A sailing drone's mast passes down through the hull in a tube that is open to the sea at its foot. The tube keeps this water out of the boat.

Datum: the tube's foot, on the floor of its socket; heights in mm.

- PVC socket at the foot: 63.2 diameter, 16 deep; the tube is bonded in.
- At the top a spigot slides in whenever the deck is fitted. It is 56.6 diameter, from 133.4 to its shoulder at 153.4. An O-ring of 3 mm cord sits in its 52.2 mm groove at 141.4, and needs 20% squeeze.
- The shoulder must not touch the tube, since the deck's height varies a little.
- Two plates are bonded to the tube's sides, up to 149.4. They take up to 5.2 kN sideways from the spigot.
- The mast inside is 40 diameter.
- 8 a year.

Standard PVC pressure pipe of 63 x 4.7 mm fits the socket, bonds well to its PVC and can't corrode. Its 53.6 mm bore leaves 6.8 mm all round the mast.

Such pipe's own bore can scatter by over a millimetre, far too much for an O-ring. So only the top is turned to size: 57 mm, which leaves 2.4 mm for the 3 mm cord. That is the 20% squeeze, and 3 mm of wall remains.

The sized length runs from 127.4 to 148.4 mm, past the end of the spigot. Above it a 3 mm taper opens to 59.4 mm, and leads the O-ring in without cutting it.

The tube is 151.4 mm long, 2 mm short of the shoulder. The spigot overlaps it by 18 mm, of which about 9 mm bears, less the groove and the tapers: 5,200 / (9 × 57) = 10 MPa.

The model, in build123d:

```python
"""Mast well. The pipe's own bore scatters by over a millimetre, so its top is bored to size."""

from build123d import *

BOTTOM = 465
HULL_WALL = 3.5
FLOOR = BOTTOM + HULL_WALL
GASKET_T, SQUEEZE = 2, 0.8  # EPDM of 40 Shore A; O-rings are squeezed alike
DECK_WALL = 3.5
DECK_TOP = 714
DECK_UNDER = DECK_TOP - DECK_WALL
MAST_DOUBLER_T = 20
WELL_D = 63
WELL_WALL = 4.7
WELL_END_GAP = 2
WELL_PIPE_BORE = WELL_D - 2 * WELL_WALL
WELL_BORE, WELL_BORE_L, WELL_LEAD = 57, 24, (1.2, 3)  # bored for the partner's O-ring
PARTNER_H = 21
MAST_DOUBLER_Z = DECK_UNDER - MAST_DOUBLER_T
PARTNER_TOP = MAST_DOUBLER_Z - GASKET_T * SQUEEZE
STEP_SOCKET = 16
STEP_BASE = 6
STEP_CONE = (48, 6)
PAD_T = 6
HEEL_BUSH_L = 28
STEP_SEAT = STEP_BASE + PAD_T + HEEL_BUSH_L
STEP_H = STEP_SEAT + STEP_CONE[1] + STEP_SOCKET
WELL_FOOT = FLOOR + STEP_H - STEP_SOCKET
WELL_L = PARTNER_TOP - PARTNER_H - WELL_END_GAP - WELL_FOOT


def shank(diameter, low, high, lead_low=0.0, lead_high=0.0):
    """(radius, z) along a round face; a lead-in is positive on a shaft and negative in a bore."""
    r = diameter / 2
    return [*([(r - lead_low, low)] if lead_low else []), (r, low + abs(lead_low)), (r, high - abs(lead_high)), *([(r - lead_high, high)] if lead_high else [])]


WELL_OUTSIDE = shank(WELL_D, 0, WELL_L)
WELL_INSIDE = shank(WELL_PIPE_BORE, 0, WELL_L - WELL_BORE_L - WELL_LEAD[1]) + shank(WELL_BORE, WELL_L - WELL_BORE_L, WELL_L - WELL_LEAD[1]) + [(WELL_BORE / 2 + WELL_LEAD[0], WELL_L)]
outside = WELL_OUTSIDE
inside = WELL_INSIDE

inside = inside or [(0, outside[0][1]), (0, outside[-1][1])]
with BuildPart() as body:
    with BuildSketch(Plane.XZ):
        Polygon(*outside, *reversed(inside), align=None)
    revolve(axis=Axis.Z)

result = body.part
```
